- Front end of a submerged pump motor: it passes through a plastic lid, carries the upper bearing and the shaft seals, and leads out much of the motor's 30 W of heat.
- Datum: the face that meets the lid's underside, on the shaft axis, z up.
- Lid: 4.5 thick, hole 32.4; O-ring recess 38.6 across in its underside; peg 3.8 across and 2.5 long, 22 from the axis at 0 degrees. An M32 x 1.5 nut clamps from above with about 1.25 kN.
- Motor can: bore 50, its end at z = -5, with a 3.85 wide lug inside at 180 degrees. Two M3 tie screws, 22 from the axis at ±90 degrees, end at z = -2.
- Bearing 22 x 7 from z = 3.8, with a 1.2 spring washer above it.
- Two seals, 19 x 7; shaft 7.96.
- Propeller hub starts at z = 31.5.
- Chlorinated water above, dry below. Yearly need: 20,000.

Heat and concentric bores settle the material: brass conducts well and turns cleanly. A bar would have to be 54 mm across for a neck of 32, so I forge the blank and turn it.

The flange is 5 thick, with a 3 mm spigot of 49.96 that centres the can. Bearing seat, seal bore and spigot are cut in one chucking, so rotor, lips and magnets share an axis. The bearing seat is 22.02, which lets the outer ring slide under its spring washer. Above it, 14 mm of 19 mm bore takes both seals.

The bore ends in an 8.5 throat, 0.27 clear of the shaft, to keep grit off the lips. Above the thread the neck drops to 30, so the nut passes over it freely.

The tie-screw and peg holes lie outside the O-ring, on the dry side. A slot in the spigot takes the can's lug and sets its angle.

The model, in CadQuery:

```python
"""Pump nose."""

import cadquery as cq

TUB_H = 88
BOSS_CEILING = 24
KEY_AT = 22
KEY_D = 4
NOSE_THREAD = 32
NECK_H, NOSE_D, NOSE_H = 17, 30, 29
MOTOR_D, CAN_BORE, FLANGE_T, SPIGOT_H = 54, 50, 5, 3
RELIEF_D, BEARING_SHOULDER, SEAL_SHOULDER, THROAT_D = 22.6, 12, 26.5, 8.5  # the narrow throat keeps grit off the seals
TIE_AT = 22
PUMP_BEARING = (22, 7, 12.5, 4)  # 608: outside, width, inner ring and ball
PUMP_SEAL = (19, 7)  # outside and width
CAN_KEY_W = 4
CAN_LUG_AT = 24.3
CAN_LUG_ANGLE = 180
WAVE_H = 1.2
NOSE_Z = TUB_H + BOSS_CEILING
UPPER_SHOULDER = NOSE_Z + BEARING_SHOULDER - WAVE_H - PUMP_BEARING[1]


def rod(d, z0, z1, points):
    """Straight rods of diameter d from z0 to z1, one at each point."""
    return cq.Workplane("XY", origin=(0, 0, z0)).pushPoints(points).circle(d / 2).extrude(z1 - z0)


def nose_profile():
    """Radius and height of the nose's outside, from its throat round to its spigot."""
    foot, r = -FLANGE_T - SPIGOT_H, NOSE_THREAD / 2
    return [(NOSE_D / 2 - 1, NOSE_H), (NOSE_D / 2, NOSE_H - 1), (NOSE_D / 2, NECK_H), (r, NECK_H - 1), (r, 0), (MOTOR_D / 2 - 0.5, 0), (MOTOR_D / 2, -0.5),
            (MOTOR_D / 2, -FLANGE_T), (CAN_BORE / 2 - 0.02, -FLANGE_T), (CAN_BORE / 2 - 0.02, foot + 0.5), (CAN_BORE / 2 - 0.52, foot)]


def nose_bore():
    foot, seat, seal = -FLANGE_T - SPIGOT_H, PUMP_BEARING[0] / 2 + 0.01, PUMP_SEAL[0] / 2  # the bearing slides under its wave washer
    mouth = UPPER_SHOULDER - NOSE_Z
    return [(RELIEF_D / 2 + 0.5, foot), (RELIEF_D / 2, foot + 0.5), (RELIEF_D / 2, mouth - 1.5), (seat, mouth - 0.5), (seat, BEARING_SHOULDER), (seal + 0.2, BEARING_SHOULDER),
            (seal, BEARING_SHOULDER + 0.5), (seal, SEAL_SHOULDER), (THROAT_D / 2, SEAL_SHOULDER), (THROAT_D / 2, NOSE_H)]


can_lug = (
    cq.Workplane("XY", origin=(0, 0, -FLANGE_T))
    .polarArray(CAN_LUG_AT + CAN_KEY_W / 2, CAN_LUG_ANGLE, 360, 1)
    .slot2D(2 * CAN_KEY_W, CAN_KEY_W)
    .extrude(-SPIGOT_H)
)

nose = (
    cq.Workplane("XZ")
    .polyline(nose_profile() + nose_bore())
    .close()
    .revolve(360, (0, 0, 0), (0, 1, 0))
    .cut(rod(3, -FLANGE_T - SPIGOT_H, 0, [(0, TIE_AT), (0, -TIE_AT)]))  # M3
    .cut(rod(KEY_D, -FLANGE_T - SPIGOT_H, 0, [(KEY_AT, 0)]))
    .cut(can_lug)
)

result = nose
```
